This piece feels window frames at one end of a window cleaning robot. Datum: robot's centre on the pane; y toward this end, z off the pane; mm.

- Carries two Ø31 pods at (±120, 120) on 2.9 screws at (±117.9, 99.5) and (±99.5, 117.9), seats at z 28. The pods reach y 135.5 and must touch first.
- Slides 2.5 inward between chassis (z 54.8) and lid (z 57.2), past Ø6.4 bosses at (±82, 117.5) and (±104, 78). Ø5.5 screw heads at (±32, 121) retain it.
- Runs on balls reaching x ±130.8 at y 78, z 25.
- Springs, 5.4 inside, stand on y 114 at x ±68, z 20.
- Breaks light beams at (±49.5, 120.5), z 24 to 28.
- Holds a 32 x 11 nozzle at z 27: screws x ±22, seat y 120.5, front y 131.8, spray fanned ±35°.
- Clears side covers up to y 54, z 51.
- Its twin at the other end also slides 2.5 inward, so their arms need more than 5 between them at mid-side.
- Knocks: 1.9 kg at 160 mm/s.
- 400,000 a year.

One piece has to slide, guide and carry, so I make it a U in ABS with 2 mm walls, moulded. Its top flange lies between z 55 and 57, which leaves 0.2 mm to the chassis and to the lid. Slots in the flange pass the bosses and the screw heads and set the stroke.

The face stands at 133.2, 2.3 behind the pods. Each pod boss is tied to the wall by two ribs, because the knocks arrive there. These bosses and ribs are still drawn with sharp roots, where knocks can start cracks in ABS: they must get a radius of 0.5 mm before the mould is cut. The arms are cut out round the side covers and run on above them as a bar from z 51.5 up.

Two flags end at y 121.5, so they break the beams after 1 mm of travel. Tapered pips grip the springs. A hollow, 71 x 24.5 at the face, opens round the nozzle and gives its fanned spray room. One slide forms that hollow from outside; another forms bosses, pips and flags from inside. Edges where the mould halves shut on each other lean 3 degrees.

The part in CadQuery (millimetres):

```python
"""Bumper."""

from math import atan2, degrees, hypot, radians, sqrt, tan
import cadquery as cq

SIZE = 271
WALL = 2
THIN = 1.6  # thickness of the nozzle's flange, which is screwed to its bosses
DRAFT = 0.6
SHUT_OFF = 3  # lean of the edges at which the halves of a mould shut on each other
ROOT = 0.8  # radius where the walls meet the flange; ribs and bosses are drawn with sharp roots
BIG = dict(boss=6.2, pilot=2.4)
SMALL = dict(boss=4.8, pilot=1.8)
POD_D = 31
POD = (SIZE - POD_D) / 2
POD_SEAM = 25
POD_EARS, POD_EAR_TOP = [(-16, -13), (-16, 13)], POD_SEAM + 3
POD_RIBS = (95, 106.4)  # where they meet the bumper's wall
BUMPER, BUMPER_Z, BUMPER_TOP = 133.2, 5, 57
BUMPER_GAP = 8  # between this bumper's arms and its twin's, at mid-side
BUMPER_END = 109
BUMPER_TRAVEL = 2.5
BUMPER_STOP, BUMPER_STOP_HEAD = (32, 121), 5.51  # screws whose heads keep the bumpers on the chassis
BUMPER_RIBS, BUMPER_EDGE = (88, 95, 101), 0.8
ARCH_Y, ARCH_Z, ARCH_CORNER = 60, 51.5, 21  # cut-out round the track cover; its edge leans for the mould
NOZZLE_Z, NOZZLE_W, NOZZLE_H = 27, 32, 11
NOZZLE_BACK = 118.9
NOZZLE_SCREWS = [(-22, 0), (22, 0)]
SCOOP_W, SCOOP_H, SCOOP_Y = 76, 26, 128.5
BUMPER_SPRING_X, BUMPER_SPRING_Z = 68, 20
FLAG_X = 49.5
FLAG_Y = 120.5
TOWER_TOP = 48
END_TOWER = (82, 117.5)
SIDE_TOWER = (104, 78)
FACING = cq.Plane((0, 0, NOZZLE_Z), (-1, 0, 0), (0, 1, 0))  # looks out through the front bumper


def lean(height, draft=DRAFT):
    return abs(height) * tan(radians(draft))


def posts(points, z0, z1, d, draft=DRAFT, on="XY"):
    """Round posts or cored holes, d across at their end z1 and wider at z0 by the draft."""
    h = abs(z1 - z0)
    up = cq.Vector(0, 0, 1 if z1 > z0 else -1)
    post = cq.Solid.makeCone(d / 2 + lean(h, draft), d / 2, h, cq.Vector(0, 0, z0), up)
    return cq.Workplane(on).pushPoints(points).eachpoint(lambda at: post.moved(at), True)


def cored(points, mouth, end, d, on="XY"):
    """Holes with draft, d across at their mouth."""
    return posts(points, mouth, end, d - 2 * lean(end - mouth), on=on)


def add_bosses(body, points, z0, z1, screw, end, on="XY"):
    """Screw bosses from z0 to z1, with pilot holes as far as end."""
    return (
        body.union(posts(points, z0, z1, screw["boss"], on=on))
        .cut(cored(points, z1, end, screw["pilot"], on))
        # lead-in for the thread-forming screws
        .cut(posts(points, z1, z1 + 0.3, screw["pilot"] - 0.1, 45, on))
    )


POD_BOSSES = [(POD + (x - y) / sqrt(2), POD + (x + y) / sqrt(2)) for x, y in POD_EARS]


def left_and_right(points):
    return [(s * x, y) for s in (1, -1) for x, y in points]


def bumper_arch():
    """The cut-out round a track cover."""
    return (
        cq.Workplane("YZ", origin=(-SIZE, 0, 0))
        .polyline([(-30, 0), (ARCH_Y, 0), (ARCH_Y - lean(ARCH_Z, SHUT_OFF), ARCH_Z), (-30, ARCH_Z)])
        .close()
        .extrude(2 * SIZE)
        .edges("|X").edges(">Z").edges(">Y")
        .fillet(ARCH_CORNER)
    )


def behind_arms():
    """What lies beyond the ends of the arms."""
    return (
        cq.Workplane("YZ", origin=(-SIZE, 0, 0))
        .polyline([(-30, 0), (BUMPER_GAP / 2 - lean(BUMPER_TOP, SHUT_OFF), 0), (BUMPER_GAP / 2, BUMPER_TOP), (-30, BUMPER_TOP)])
        .close()
        .extrude(2 * SIZE)
    )


def bumper_hollow(inset):
    """The room under the flange. Its corners are cut off across the pods, so that the walls end there in leaning gussets."""
    side, height = BUMPER - inset, BUMPER_TOP - WALL - BUMPER_Z
    across = cq.Workplane(origin=(0, 0, BUMPER_Z)).polygon(4, 4 * POD).extrude(height, taper=SHUT_OFF)
    return (
        cq.Workplane(origin=(0, (side - 10) / 2, BUMPER_Z))
        .rect(2 * side, side + 10)
        .extrude(height, taper=DRAFT)
        .intersect(across)
        .faces(">Z").edges()
        .fillet(ROOT)
    )


def bumper_envelope():
    """The bumper's outer shape, cut back round the two pods."""
    middle = (BUMPER_END + SIZE) / 2
    corners = (
        cq.Workplane(origin=(0, 0, BUMPER_TOP))
        .pushPoints(left_and_right([(middle, middle)]))
        .rect(SIZE - BUMPER_END, SIZE - BUMPER_END)
        .extrude(BUMPER_Z - BUMPER_TOP, taper=DRAFT)
    )
    return (
        cq.Workplane(origin=(0, BUMPER / 2, BUMPER_Z))
        .rect(2 * BUMPER, BUMPER)
        .extrude(BUMPER_TOP - BUMPER_Z, taper=DRAFT)
        .faces(">Z").edges("not <Y")
        .chamfer(BUMPER_EDGE)
        .cut(cored(left_and_right([(POD, POD)]), BUMPER_TOP, BUMPER_Z, POD_D + 1.7))
        .cut(corners)
        .cut(behind_arms())
    )


def scoop(grow, back):
    mouth = cq.Sketch().rect(SCOOP_W + grow, SCOOP_H + 2 * grow).vertices().fillet(10 + grow)
    floor = cq.Sketch().rect(NOZZLE_W + 6 + grow, NOZZLE_H + 4 + 2 * grow).vertices().fillet(7 + grow)
    return (
        cq.Workplane("XZ", origin=(0, BUMPER + 0.4 - back, NOZZLE_Z))
        .placeSketch(
            mouth.moved(cq.Location(cq.Vector(0, 2.5, 0))),
            floor.moved(cq.Location(cq.Vector(0, 0, BUMPER + 0.4 - SCOOP_Y))),
        )
        .loft(ruled=True)
    )


def pod_tie(a, b, width):
    """A rib with round ends about the points a and b, hanging from the flange."""
    dx, dy = b[0] - a[0], b[1] - a[1]
    flange = BUMPER_TOP - WALL
    return (
        cq.Workplane(origin=(0, 0, flange))
        .pushPoints([((a[0] + b[0]) / 2, (a[1] + b[1]) / 2)])
        .slot2D(hypot(dx, dy) + width, width, degrees(atan2(dy, dx)))
        .extrude(POD_EAR_TOP + 1 - flange, taper=DRAFT)
    )


def make_bumper():
    flange = BUMPER_TOP - WALL
    window = [(123, 0), (123, 70), (96, 70), (96, 88), (74, 110), (74, 116), (22, 116), (20, 118)]
    boss = BIG["boss"] + 2 * lean(BUMPER_TOP - TOWER_TOP)
    bumper = bumper_envelope().cut(bumper_hollow(WALL)).cut(bumper_arch())
    bumper = bumper.cut(
        cq.Workplane(origin=(0, 0, flange - 1))
        .polyline(window + [(-x, y) for x, y in window[::-1]])
        .close()
        .extrude(WALL + 1)
    )

    # slots round the shell's bosses, of which the two at the front end the stroke, and round the stop screws, which keep it on
    for (x, y), size, before, beyond in (
        (END_TOWER, boss, 0.5, 0),
        (SIDE_TOWER, boss, 0.5, 0.4),
        (BUMPER_STOP, BUMPER_STOP_HEAD, 0, 0.4),
    ):
        slots = (
            cq.Workplane(origin=(0, 0, flange - 1))
            .pushPoints(left_and_right([(x, y + (BUMPER_TRAVEL + beyond - before) / 2)]))
            .rect(size + 0.6, size + before + BUMPER_TRAVEL + beyond)
            .extrude(WALL + 1)
            .edges("|Z")
            .fillet(2.5)
        )
        bumper = bumper.cut(slots)

    # ribs inside the arms
    bumper = bumper.union(
        cq.Workplane(origin=(0, 0, flange))
        .pushPoints(left_and_right([(BUMPER - 2.75, y) for y in BUMPER_RIBS]))
        .rect(3.1, 1.7)
        .extrude(BUMPER_Z + 1 - flange, taper=0.5)
    )

    # two ribs tie each pod boss to the wall
    feet = [[(BUMPER - 1.6, at) for at in POD_RIBS], [(at, BUMPER - 1.6) for at in POD_RIBS]]
    for k in (0, 1):
        for boss_at, foot in zip(POD_BOSSES, feet):
            tie = pod_tie(boss_at, foot[k], 1.6)
            bumper = bumper.union(tie).union(tie.mirror("YZ"))
    bumper = add_bosses(bumper, left_and_right(POD_BOSSES), flange, POD_EAR_TOP, BIG, POD_EAR_TOP + 11)
    bumper = bumper.cut(posts(left_and_right(POD_BOSSES), BUMPER_TOP, POD_EAR_TOP + 12.5, 3.4))

    # hollow for the nozzle
    bumper = bumper.union(scoop(1, WALL))
    bumper = add_bosses(bumper, NOZZLE_SCREWS, SCOOP_Y, NOZZLE_BACK + THIN, SMALL, SCOOP_Y - 0.6, FACING)
    bumper = bumper.cut(scoop(0, 0))
    bumper = bumper.cut(
        cq.Workplane("XZ", origin=(0, SCOOP_Y + 1, NOZZLE_Z))
        .slot2D(NOZZLE_W + 0.3, NOZZLE_H + 0.3)
        .extrude(WALL + 2)
    )

    # pips that grip the springs' ends, flags for the optical switches
    pips = left_and_right([(BUMPER_SPRING_X, BUMPER_SPRING_Z - NOZZLE_Z)])
    bumper = bumper.union(posts(pips, BUMPER - 1.5, BUMPER - 9, 4.95, draft=2, on=FACING))
    bumper = bumper.cut(cored(pips, BUMPER - 9, BUMPER - WALL - 0.3, 2.4, FACING))
    flags = (
        cq.Workplane("XZ", origin=(0, BUMPER - 1.5, NOZZLE_Z))
        .pushPoints(left_and_right([(FLAG_X, 1)]))
        .rect(1.8, 5.5)
        .extrude(BUMPER - 1.5 - (FLAG_Y + 1), taper=DRAFT)
    )
    return bumper.union(flags)


result = make_bumper()
```
